- Hides the screws inside a steel post by closing its open front, 80 mm wide and 200 mm high. Floor and cabinet lie flat against the post's ends.
- Datum: x from the post's outer side, y inward from its front edges.
- Four steel straps to grip, two at each end, centred at x 20 and 55 mm. Each runs from y 0 to 7, is 2.5 mm thick and lies 3.5 mm below the post's end. The hollow above it is 12 mm wide at its floor and opens at 45 degrees. Powder adds up to 0.1 mm a face.
- The post's side walls are 2.5 mm thick.
- Pushed on by hand, under 80 N at each end; levered off with a screwdriver from the side at x 80.
- Must not latch upside down, and must show which way it goes.
- At most 5 mm proud; gaps under 2.5 mm.
- 80,000 a year, indoors.

A plate with four clips in one piece points to a moulding. ABS is tough enough for short snap hooks.

The plate is 198 mm high and 2.5 mm thick at its crown. Each clip is a fork: a 1.6 mm tongue enters the hollow, and a 1.2 mm hook passes inside the strap. The barb moves the hook by 0.8 mm over a coated strap. With the plate held rigid, the strain is 1.5 x 1.2 x 0.8 / 7.4² = 2.6%. Push-on force is to be tested. The barb's back slopes at 55 degrees, so it draws the cover on and lets go when prised.

The straps sit 2.5 mm off the post's middle, and so do the clips. An upside-down cover must shift 5 mm to meet them, and then two 5 mm pips stand on the side wall's edge. A sunk arrow shows the way, and two notches at x 80 take the screwdriver.

The model, in build123d:

```python
"""Cover. A slightly crowned plate with its back on y = 0. Here x runs from its middle, which is x 40 in the brief, and z from mid-height."""

from math import radians, tan
from build123d import *

HEIGHT = 200
CORNER = 80
SHEET = 2.5
EDGE_R = 1.5
STRAP_W = 7
STRAP_PITCH = 35
STRAP_X = 37.5  # middle of the pair, from the post's outer side
STRAP_H = 3.5  # from the post's end down to the strap
EYE_Z = 70
COVER_W, COVER_H, COVER_T, COVER_EDGE = 80, 198, 2.5, 1.9
CLIP_W, CLIP_L, HOOK_T, TAPER, LAND = 12, 11, 1.2, 0.1, 0.7  # hook and tongue, without ribs
TONGUE_L, TONGUE_T = 6.5, 1.6
LEAD, SIDE_LEAD = 2.5, 3  # chamfers under the tongue's tip and at its sides
BARB, BARB_ANGLE = 0.7, 55  # its back slopes: it draws the cover on, and lets go when prised
PRELOAD = 0.1  # how far the bare strap holds the seated hook aside; the powder adds 0.25
PLAY = 0.35  # over and under the bare strap
PIP_X, PIP_D = 34.5, 2.5
PIP_H = 5  # upside down, the pips stand on the side wall and keep the barbs from catching
PRY_Z, PRY_W, PRY_IN, PRY_H = 84, 10, 6, 0.9  # notches for a screwdriver, in the back's inner edge
ARROW_X, ARROW_R, ARROW_FLOOR = -31, 9, 1.8  # sunk in the face; it points to the post's side at x 80 in the brief
DRAFT, RECESS_DRAFT, ROOT_R = 1, 10, 0.35
HALF = HEIGHT / 2
COVER_X = CORNER / 2  # fitted, it lies on all four edges of the open face
CLIP_X = STRAP_X - COVER_X  # off the cover's middle, so that it pushes straight onto the straps
STRAP_Z = HALF - STRAP_H - SHEET  # the strap's underside
HOOK_Z, TONGUE_Z = STRAP_Z - PLAY, STRAP_Z + SHEET + PLAY  # the fork's two faces


def fork_gap():
    """Section of the room between hook and tongue. Its mouth flares, and the barb's back reaches into the strap's rear edge."""
    slope, mouth = tan(radians(BARB_ANGLE)), TONGUE_Z + TONGUE_T - TAPER - LAND
    barb = [(STRAP_W + (z - STRAP_Z - PRELOAD) / slope, z) for z in (HOOK_Z, STRAP_Z + BARB)]
    with BuildSketch() as section:
        Polygon((0, HOOK_Z), *barb, (CLIP_L, HOOK_Z - HOOK_T + TAPER + LAND), (CLIP_L, mouth),
                (TONGUE_L, mouth), (TONGUE_L - LEAD, TONGUE_Z), (0, TONGUE_Z), align=None)
    return section.sketch


def clip():
    """A fork round a strap: a tongue lies in its hollow, and a sprung hook passes inside it and presses on its rear edge."""
    low, high = HOOK_Z - HOOK_T, TONGUE_Z + TONGUE_T
    with BuildPart() as part:
        with BuildSketch(Plane.YZ):
            Polygon((0, low), (CLIP_L, low + TAPER), (CLIP_L, TONGUE_Z), (TONGUE_L, TONGUE_Z), (TONGUE_L, high - TAPER), (0, high), align=None)
            add(fork_gap(), mode=Mode.SUBTRACT)
        extrude(amount=CLIP_W / 2, both=True)
        with BuildSketch(Plane.XY.offset(TONGUE_Z)), Locations((0, TONGUE_L)), GridLocations(CLIP_W, 0, 2, 1):
            RegularPolygon(SIDE_LEAD, 4)
        extrude(amount=TONGUE_T, mode=Mode.SUBTRACT)
        with BuildSketch(Plane.ZX):  # draft on the fork's sides
            Rectangle(2 * HEIGHT, CLIP_W)
        extrude(amount=CLIP_L, taper=DRAFT, mode=Mode.INTERSECT)
    return part.part


def pry_notches():
    with BuildPart() as part:
        with BuildSketch(Plane.XZ), Locations((COVER_W / 2, 0)), GridLocations(0, 2 * PRY_Z, 1, 2):
            RectangleRounded(2 * PRY_IN, PRY_W, EDGE_R)
        extrude(amount=PRY_H, taper=RECESS_DRAFT)
    return part.part


half = COVER_W / 2
with BuildPart() as part:
    with BuildSketch():
        with BuildLine():
            Polyline((-half, -COVER_EDGE), (-half, 0), (half, 0), (half, -COVER_EDGE))
            ThreePointArc((half, -COVER_EDGE), (0, -COVER_T), (-half, -COVER_EDGE))
        make_face()
    extrude(amount=COVER_H / 2, both=True)
    draft(part.faces().filter_by(Axis.X) + part.faces().filter_by(Axis.Z), Plane.XZ, DRAFT)
    with Locations((CLIP_X, 0)), GridLocations(STRAP_PITCH, 0, 2, 1), Locations(Rot(), Rot(Y=180)):
        add(clip())
    with BuildSketch(Plane.ZX), Locations((EYE_Z, PIP_X), (-EYE_Z, PIP_X)):
        Circle(PIP_D / 2)
    extrude(amount=PIP_H, taper=DRAFT)
    back = part.faces().filter_by(Axis.Y).sort_by(SortBy.AREA)[-1]
    fillet([edge for root in back.inner_wires() for edge in root.edges()], ROOT_R)
    add(pry_notches(), mode=Mode.SUBTRACT)
    with BuildSketch(Plane.XZ.offset(ARROW_FLOOR)), Locations((ARROW_X, 0)):
        RegularPolygon(ARROW_R, 3)
    extrude(amount=COVER_T - ARROW_FLOOR, taper=-RECESS_DRAFT, mode=Mode.SUBTRACT)

result = part.part
```
